Under a stack of timbers runs a shuttle that carries the lowest one forward. The bed carries the shuttle. Heights are from the lowest timber's underside, depths from the stack's centre line.

- Hangs on two guides, outer faces 380 mm apart, each with M8 threads on the centre line, 65 and 125 mm up.
- Two rail blocks stand on it, upper side down, their faces 50 mm below the datum, centred 35 and 115 mm in front; M5 threads 32 mm across by 36 mm.
- The shuttle's cylinder has its foot beside the right guide: two M6 screws, 133 mm in front, 20 mm above and below the datum; 250 N.
- The shuttle's wing crosses 159 mm in front.
- Coils pass with their timbers on, whose tops are 75 mm below.
- Load on the blocks: up to 60 N m of tipping, while a gripper presses on the timber held out in front.
- 20 a year.

The bed must hold the guides from outside and give the rail blocks a floor, so it is a U. I fold it from 5 mm S235, 380 mm wide inside, and powder coat it.

Its floor lies 55 mm below the datum at the underside, which leaves 20 mm over the timbers on the coils. Button heads keep the block screws low. The sides rise 195 mm to take both guide screws, and their front upper corners are cut off at a slope. Floor and sides end 157 mm in front, 2 mm short of the wing.

Tipping twists the floor towards both sides with 30 N m each. Over 187 x 5 mm the shear is 30,000 x 3 / (187 x 5²) = 19 MPa. The cylinder's foot screws straight into M6 threads in the right side and needs no nuts.

CAD program (CadQuery, mm):

```python
"""Magazine bed.

z = 0 is the floor's underside, 55 below the lowest timber's underside. The stack's centre line lies at x = 0, y = 455, and the front is towards -y.
"""

import cadquery as cq

BOTH = (-1, 1)
CLEAR = {3: 3.4, 4: 4.5, 5: 5.5, 6: 6.6, 8: 9, 10: 11, 12: 13.5}
FRAME_Y = 400
PLATE_T = 5
BRACKET_HOLE = 55
RUNNER_H = 30
RUNNER_GRID = (36, 32)
TIMBER_L = 360
NEST_Z = 1310
STACK_W = 50
STACK_END_PLAY = 5
STACK_Y = FRAME_Y + BRACKET_HOLE
GUIDE_X = TIMBER_L / 2 + STACK_END_PLAY + PLATE_T
BED_BOLT_ZS = (NEST_Z + 65, NEST_Z + 125)
SHUTTLE_Z = NEST_Z - 20
SHUTTLE_RUNNER_YS = (340, 420)
BED_Y, BED_Z, BED_H, BED_CORNER = (298, STACK_Y + STACK_W / 2 + PLATE_T), SHUTTLE_Z - RUNNER_H - PLATE_T, 195, 105
PUSHER_Y = 345
PUSHER_HOLES = [(-20, 23), (20, 23)]
PUSHER_THREAD = 6


def four(x, y, grid):
    return [(x + a * grid[0] / 2, y + b * grid[1] / 2) for a in BOTH for b in BOTH]


BED_RUNNER_BOLTS = [p for y in SHUTTLE_RUNNER_YS for p in four(0, y, RUNNER_GRID[::-1])]
BED_HOLES = [(PUSHER_Y - ahead, NEST_Z - BED_Z + up) for up, ahead in PUSHER_HOLES]

t, half, front = PLATE_T, GUIDE_X + PLATE_T, BED_Y[0]
length = BED_Y[1] - front

# A floor with two flanges, in square bends of inner radius t
inside = (
    cq.Workplane("XY", origin=(0, front, t))
    .box(2 * (half - t), length, BED_H - t, centered=(True, False, False))
    .edges("|Y and <Z")
    .fillet(t)
)
bed = (
    cq.Workplane("XY", origin=(0, front, 0))
    .box(2 * half, length, BED_H, centered=(True, False, False))
    .edges("|Y and <Z")
    .fillet(2 * t)
    .cut(inside)
)

corners = (
    cq.Workplane("YZ")
    .polyline([(front, BED_H - BED_CORNER), (front + BED_CORNER, BED_H), (front, BED_H)])
    .close()
    .extrude(half, both=True)
)
runner_holes = cq.Workplane("XY").pushPoints(BED_RUNNER_BOLTS).circle(CLEAR[5] / 2).extrude(t)
bolt_holes = (
    cq.Workplane("YZ")
    .pushPoints([(STACK_Y, z - BED_Z) for z in BED_BOLT_ZS])
    .circle(CLEAR[8] / 2)
    .extrude(half, both=True)
)
pusher_holes = (
    cq.Workplane("YZ", origin=(half, 0, 0))
    .pushPoints(BED_HOLES)
    .circle(PUSHER_THREAD / 2)
    .extrude(-t)
)

result = bed.cut(corners).cut(runner_holes).cut(bolt_holes).cut(pusher_holes)
```
